One block joins the valves of a test press's oil circuit, at up to 26 MPa. Positions are from the centre of its foot, x lengthwise. Pump oil enters from below at x -65.5 and returns to the tank at x 65.5, both G1/4. Four M8 screws at 96 x 40 mm hold the block from below. A flow valve sleeve, 20 mm in diameter and 95 mm long, stands upright at x -32; it takes pump oil at 30 mm height and gives cylinder oil at 70 mm, with O-rings at 12, 58 and 80 mm. The block also takes a filter, a relief valve and an unloading valve in SAE C-8-2 cavities and a compensator in a C-8-3 cavity, plus a G1/4 hose to the cylinder. A gear drive mounts on top, located by a 5 mm pin 22 mm from the sleeve's axis, at y -22, and held by two M5 screws 14 mm to each side of the pin. An M5 cone point screw from the +y side, at 89 mm height, fixes the sleeve. 300 a year.

Aluminium is usually kept below about 21 MPa, so the block is C45, milled to 160 x 60 x 95 mm. The height equals the sleeve's length.

Three levels keep the drilling straight: pump at 30 mm, tank at 55 and cylinder at 70. The compensator sets them. It stands in the top at x 0, its nose reaches the pump level, and its two side ports fall on the other levels. Filter and relief valve enter from the ends at 30 mm, with their side ports directly above the two foot ports. The unloading valve stands at x 44, between cylinder and tank levels.

The cylinder gallery is drilled from both ends to meet in the middle, so the 6 mm drill stays short; the spare mouth is tapped for a plug. Cavity mouths and seats have lead-in cones for their O-rings. In the sleeve's bore, 8 degree cones from 23.5 to 20 mm carry its rings past the cross holes uncut.

The model, in FreeCAD:

```python
"""Manifold. The filter feeds P, and the flow valve meters P to A. Compensator and relief valve take P at the nose and spill it to T.
The unloading valve opens A to T."""

from math import radians, tan
import FreeCAD as App
import Part
from FreeCAD import Vector

PITCH = {3: 0.5, 4: 0.7, 5: 0.8, 6: 1, 8: 1.25, 10: 1.5, 12: 1.5, 16: 1.5, 19: 1, 22: 1, 24: 2, 39: 3}
G18, G14, G12, UNF = 9.73, 13.16, 20.96, 19.05  # pipe threads G1/8, G1/4 and G1/2 to ISO 228, and 3/4-16 UNF
PITCH |= {G18: 0.907, G14: 1.337, G12: 1.814, UNF: 1.588}
CORE = {d: d - p for d, p in PITCH.items()} | {G18: 8.8, G14: 11.8, G12: 19, UNF: 17.5}  # tap drills
DEEP = {4: 6.5, 5: 12, 6: 14, 8: 13, 10: 18, 12: 16, 24: 32, G18: 10, G14: 12, UNF: 13}  # blind threads
CLEAR = {3: 3.4, 4: 4.5, 5: 5.5, 6: 6.6, 8: 9, 10: 11}
DOWEL = {4: 3.97, 5: 4.97, 10: 10.2}  # seats: pins of 4 and 5 mm are pressed in, one of 10 mm slips
MANIFOLD_L, MANIFOLD_W, MANIFOLD_H, GALLERY, SIDE_GALLERY = 160, 60, 95, 8, 6
VALVE_X, UNLOADER_X = -32, 44
A_Z, T_Z, P_Z = 70, 55, 30  # galleries: cylinder, tank, pump
C8_2, C8_3 = [(12.7, 19, 30.2)], [(15.88, 18.2, 33), (14.29, 33, 43.3)]  # SAE size 8 cavities C-8-2 and C-8-3: diameter and depths of each seat
SPOT_FACE, SIDE_PORT, MOUTH_CONE, SEAT_CONE = 32, 14.5, (0.8, 15), (0.6, 20)  # their cones for the O-rings: width and angle
INLET_X, OUTLET_X = SIDE_PORT - MANIFOLD_L / 2, MANIFOLD_L / 2 - SIDE_PORT
RECESS_D, RECESS_RAMP, RECESSES = 23.5, 8, (P_Z + 5, A_Z + 5, MANIFOLD_H + 1)
SLEEVE_D = 20
KEY_Z = 89
KEY_SINK = 11
STOP_R = 22
PLATE_SCREWS = [(-14, -STOP_R), (14, -STOP_R)]


def corners(w, h):
    return [(x * w / 2, y * h / 2) for x in (-1, 1) for y in (-1, 1)]


MANIFOLD_SCREWS = corners(96, 40)
UP, DOWN, LEFT, RIGHT, AFT = Vector(0, 0, 1), Vector(0, 0, -1), Vector(-1, 0, 0), Vector(1, 0, 0), Vector(0, 1, 0)


def at(x=0, y=0, z=0, facing=UP):
    return Vector(x, y, z), facing


def spots(points, z=0, facing=UP):
    return [at(x, y, z, facing) for x, y in points]


def holes(body, places, d, depth):
    for origin, facing in places:
        body = body.cut(Part.makeCylinder(d / 2, depth, origin, facing * -1))
    return body


def tapped(body, places, d):
    """Blind threads, drilled three pitches deeper."""
    body = holes(body, places, d, DEEP[d])
    return holes(body, places, CORE[d], DEEP[d] + 3 * PITCH[d])


def lead_in(body, places, d, width, angle, start=0):
    """A cone that narrows into a hole of diameter d, from the depth start below each place."""
    for origin, facing in places:
        mouth = origin - facing * start
        body = body.cut(Part.makeCone(d / 2 + width, d / 2, width / tan(radians(angle)), mouth, facing * -1))
    return body


HOSE_PORT, T_PORT, RELIEF_SEAT = [at(MANIFOLD_L / 2, 0, z, RIGHT) for z in (A_Z, T_Z, P_Z)]
A_PORT, FILTER_SEAT = [at(-MANIFOLD_L / 2, 0, z, LEFT) for z in (A_Z, P_Z)]
COMPENSATOR_SEAT, UNLOADER_SEAT = at(z=A_Z + SIDE_PORT), at(UNLOADER_X, 0, A_Z + SIDE_PORT + 1)
FOOT_PORTS = spots([(OUTLET_X, 0), (INLET_X, 0)], 0, DOWN)
CAVITIES = [(RELIEF_SEAT, C8_2), (FILTER_SEAT, C8_2), (COMPENSATOR_SEAT, C8_3), (UNLOADER_SEAT, C8_2)]
SLEEVE_SCREW = at(VALVE_X, MANIFOLD_W / 2, KEY_Z, AFT)

end, top = MANIFOLD_L / 2, MANIFOLD_H
body = Part.makeBox(MANIFOLD_L, MANIFOLD_W, top, Vector(-end, -MANIFOLD_W / 2, 0))
for origin, facing in (COMPENSATOR_SEAT, UNLOADER_SEAT):
    body = body.cut(Part.makeCylinder(SPOT_FACE / 2, top, origin, facing))
for place, seats in CAVITIES:
    body = holes(body, [place], UNF, DEEP[UNF])
    body = holes(body, [place], CORE[UNF], seats[0][1])
    body = lead_in(body, [place], UNF, *MOUTH_CONE)
    for d, start, stop in seats:
        body = holes(body, [place], d, stop)
        body = lead_in(body, [place], d, *SEAT_CONE, start=start)
body = holes(body, [RELIEF_SEAT], GALLERY, MANIFOLD_L)  # on to the filter
body = holes(body, [COMPENSATOR_SEAT], GALLERY, COMPENSATOR_SEAT[0].z - P_Z)
body = holes(body, [UNLOADER_SEAT], GALLERY, UNLOADER_SEAT[0].z - T_Z + 5)
body = holes(body, [HOSE_PORT, A_PORT, T_PORT], SIDE_GALLERY, end)
body = holes(body, FOOT_PORTS[:1], GALLERY, T_Z)
body = holes(body, FOOT_PORTS[1:], GALLERY, P_Z)
body = tapped(body, [HOSE_PORT, A_PORT, *FOOT_PORTS], G14)
body = tapped(body, [T_PORT], G18)
body = tapped(body, spots(MANIFOLD_SCREWS, 0, DOWN), 8)
body = holes(body, [SLEEVE_SCREW], CLEAR[5], KEY_SINK)
body = holes(body, [SLEEVE_SCREW], 5, MANIFOLD_W / 2)
body = lead_in(body, [at(VALVE_X, 0, z) for z in RECESSES], SLEEVE_D, (RECESS_D - SLEEVE_D) / 2, RECESS_RAMP)
body = holes(body, [at(VALVE_X, 0, top)], SLEEVE_D, top)
body = tapped(body, spots([(VALVE_X + x, y) for x, y in PLATE_SCREWS], top), 5)
body = holes(body, [at(VALVE_X, -STOP_R, top)], DOWEL[5], DEEP[5])

result = body
Part.show(result)
```
